Two air hoses, up to 10 mm over their guards, slide and twist inside a robot's roll joint. They must not rub on steel edges or on the wires outside.

Measured from the rear end of the hollow steel shaft:
- The shaft's bore is 54 mm for 57 mm forward, then 57 mm for the last 2 mm. An open wire groove, 20 mm wide, runs along it and needs closing.
- A gear with a 54 mm bore sits close behind the shaft, 32 mm long.
- A fixed cover with a 55 mm opening lies 124 to 127 mm behind.
- An 11 mm wire bundle winds round the outside and must be tied down 54 mm behind the shaft's end.
- The shaft has a radial 3 mm spring pin 24 mm forward, reaching in to 25.4 mm radius.

The piece turns with the shaft, from 0 to 45 °C, and leaves at least 45 mm clear. Yearly need: 1,200.

Acetal slides well against hose guards and turns cleanly from tube. The bore is 50 mm throughout, with no step of its own to catch a hose.

Inside the shaft the outside is 54.09 mm, a press fit of 0.09 mm. Acetal shrinks about 0.005 mm a kelvin more than steel at this diameter, so the grip is gone some 17 K below room temperature. The fit therefore can't be trusted to turn the liner: a 3.2 mm hole takes the spring pin, which ends 0.4 mm short of the bore.

Behind the shaft the tube is 53.6 mm, free of the gear by 0.2 mm and of the cover by 0.7 mm a side. It runs 130 mm back, so its end stands 3 mm beyond the cover. A 56.6 mm collar at the front sits in the shaft's recess and stops the liner on insertion. Two 4 mm holes, 9 mm apart, thread the cable tie in line with the pin. Between them its strap lies lengthwise in the bore, about 1 mm proud, which leaves some 49 mm clear. The hoses can touch it, so the tie must have rounded edges, and its head stays outside.

The model, in FreeCAD:

```python
"""Liner. z = 0 is its own rear end, 130 mm behind the shaft's rear end, and +z runs forward.

LINER_AT, TIE_AT and LINER_PIN_AT are places along the roll axis, on which the shaft's rear end lies at 224.
"""

import math
import FreeCAD as App
import Part
from FreeCAD import Vector

LEAD = 0.5
OUTSIDE = [(53.6, 130), (54.09, 57), (56.6, 2)]  # steps (diameter, length) from z = 0
INSIDE = [(50, 189)]
LINER_AT = 94
TIE_AT = 170
TIE_HOLE = 4
TIE_SPAN = 9
LINER_PIN_AT = 248
LINER_PIN_HOLE = 3.2


def stepped(steps, lead, sign):
    """The line (radius, z) of turned steps, each edge that stands out chamfered; sign is 1 outside and -1 inside."""
    line, z = [], 0
    for k, (d, length) in enumerate(steps):
        before, after = (min(lead, sign * (d - steps[n][0]) / 2) if 0 <= n < len(steps) else lead for n in (k - 1, k + 1))
        line += [(d / 2 - sign * before, z), (d / 2, z + lead)] if before > 0 else [(d / 2, z)]
        z += length
        line += [(d / 2, z - lead), (d / 2 - sign * after, z)] if after > 0 else [(d / 2, z)]
    return [p for p, q in zip(line, line[1:] + [(-1, -1)]) if math.dist(p, q) > 1e-6]


def drill(z, d):
    """A cutter through the wall on the +X side."""
    return Part.makeCylinder(d / 2, 5, Vector(INSIDE[0][0] / 2 - 1, 0, z), Vector(1, 0, 0))


outline = stepped(OUTSIDE, LEAD, 1) + stepped(INSIDE, LEAD, -1)[::-1]
points = [Vector(r, 0, z) for r, z in outline]
half_section = Part.Face(Part.makePolygon(points + points[:1]))
liner = half_section.revolve(Vector(0, 0, 0), Vector(0, 0, 1), 360)

cuts = [
    drill(TIE_AT - LINER_AT + TIE_SPAN / 2, TIE_HOLE),
    drill(TIE_AT - LINER_AT - TIE_SPAN / 2, TIE_HOLE),
    drill(LINER_PIN_AT - LINER_AT, LINER_PIN_HOLE),
]

result = liner.cut(cuts)
Part.show(result)
```
